A palm lever on an air tool pushes this piece in to start the motor; let go, it must shut off by itself.
- It slides in a valve body with a 7 mm bore. Depths are from the body's outer end, which is 19.9 mm from its inner end.
- The lever needs it to stand out 3.1 mm, and pushes it in by 2.7 mm.
- An O-ring in the body, 2.2 mm deep, seals on it throughout.
- Air leaves by 3 mm cross holes centred 13.65 mm deep.
- Shut, a 5 x 2 O-ring on this piece closes the body's inner end.
- Behind it are a 10.3 mm bore with air at 6.2 bar, and a return spring 5.8 mm inside.
- Open, it must pass as much as a 4 mm bore.
- Damp, oily air. 8,000 a year.

Wet air would rust a plain steel sliding face and wear the ring, so the stem is turned from 303 stainless bar. It needs no plating that could change the fit.

The shank is 6.95 mm and stays under the body's O-ring through the whole stroke. Behind it the stem narrows to 3.5 mm. That leaves 29 mm² round the waist, against 12.6 mm² for a 4 mm bore. Pushed in, the shank still ends 1 mm short of the cross holes.

The seat ring sits in a neck between a 6.5 mm collar, which enters the bore, and a 9 mm head. Pressure and spring both push the head outward, so they hold the valve shut. About 18 mm² stays open round head and ring in the 10.3 mm bore. A 5 mm pilot centres the spring.

The model, in CadQuery:

```python
"""Valve stem. Z points outward; z = 0 lies 4.4 mm deep from the body's outer end."""

import cadquery as cq

EDGE = 0.4  # chamfer of turned pieces
VALVE_L = 15.5
STEM_D, STEM_TIP, STEM_WAIST, STEM_HEAD, STEM_HEAD_L, STEM_PILOT = 7, 0.8, 3.5, 9, 1.3, 5
SEAT_RING = (5, 2)
SEAT_NECK = 5.1
SEAT_COLLAR = 6.5
STEM_TOP = 7.5
SEAT_RING_Z = -VALVE_L - 0.65
STEM_UNDER = SEAT_RING_Z - SEAT_RING[1] / 2 - STEM_HEAD_L

SHANK_D, SHANK_END, HEAD_Z = STEM_D - 0.05, -4, STEM_UNDER + STEM_HEAD_L
COLLAR_Z = HEAD_Z + SEAT_RING[1] + 1
STEM = [
    (0, STEM_TOP), (SHANK_D, STEM_TOP),
    (SHANK_D, SHANK_END), (STEM_WAIST, SHANK_END),
    (STEM_WAIST, COLLAR_Z), (SEAT_COLLAR, COLLAR_Z),
    (SEAT_COLLAR, HEAD_Z + SEAT_RING[1]), (SEAT_NECK, HEAD_Z + SEAT_RING[1]),
    (SEAT_NECK, HEAD_Z), (STEM_HEAD, HEAD_Z),
    (STEM_HEAD, STEM_UNDER), (STEM_PILOT, STEM_UNDER),
    (STEM_PILOT, STEM_UNDER - 2), (0, STEM_UNDER - 2),
]

stem = (
    cq.Workplane("XZ")
    .polyline([(d / 2, z) for d, z in STEM])
    .close()
    .revolve(360, (0, 0, 0), (0, 1, 0))
    .faces(">Z").edges().chamfer(STEM_TIP)
    .faces("<Z").edges().chamfer(EDGE)
)

result = stem
```
